A small air gripper must stop its piston softly at both ends of a 5.6 mm stroke, up to 180 times a minute, in a greased cylinder at 5 to 50 °C, and one shape should serve both places, 6,000 a year. At one end it sits on a rod neck 9.2 mm across and 1.5 mm long, between a 9.94 mm shoulder above and the magnet holder below, in a seat 15 mm wide and 0.7 mm deep, and meets a flat bore end outside 10.6 mm with 220 N; at the other it lies in a pocket 1.8 mm deep, 13.6 mm wide at the mouth and 14.6 mm at the floor, and takes 166 N from a boss whose face spans 8.6 to 12.4 mm. It must stay in both places without glue.

A flat ring fits both places, so it can be die cut from nitrile sheet with no mould. Nitrile stands the grease.

The 9 mm bore is 0.2 mm smaller than the neck, so the ring is stretched on from below, and the shoulder and the magnet holder shut it in. The 14 mm outside is 0.4 mm larger than the pocket's mouth: it snaps in and then has room at the wider floor. At 1.5 mm thick it fills the neck's length and lies 0.3 mm below the pocket's rim, where the boss can still reach it.

On the rod it is pressed between 10.6 and 14 mm, 66 mm², so 220 N makes 3.3 MPa. In the pocket the boss covers it from 9 to 12.4 mm, 57 mm², and 166 N makes 2.9 MPa. How long it lasts at full rate has to be tested.

CAD program (build123d, mm):

```python
"""Bumper."""

from build123d import *

BUMPER_D, BUMPER_BORE, BUMPER_T = 14, 9, 1.5
ON_BASE = (Align.CENTER, Align.CENTER, Align.MIN)

with BuildPart() as bumper:
    Cylinder(BUMPER_D / 2, BUMPER_T, align=ON_BASE)
    Hole(BUMPER_BORE / 2)

result = bumper.part
```
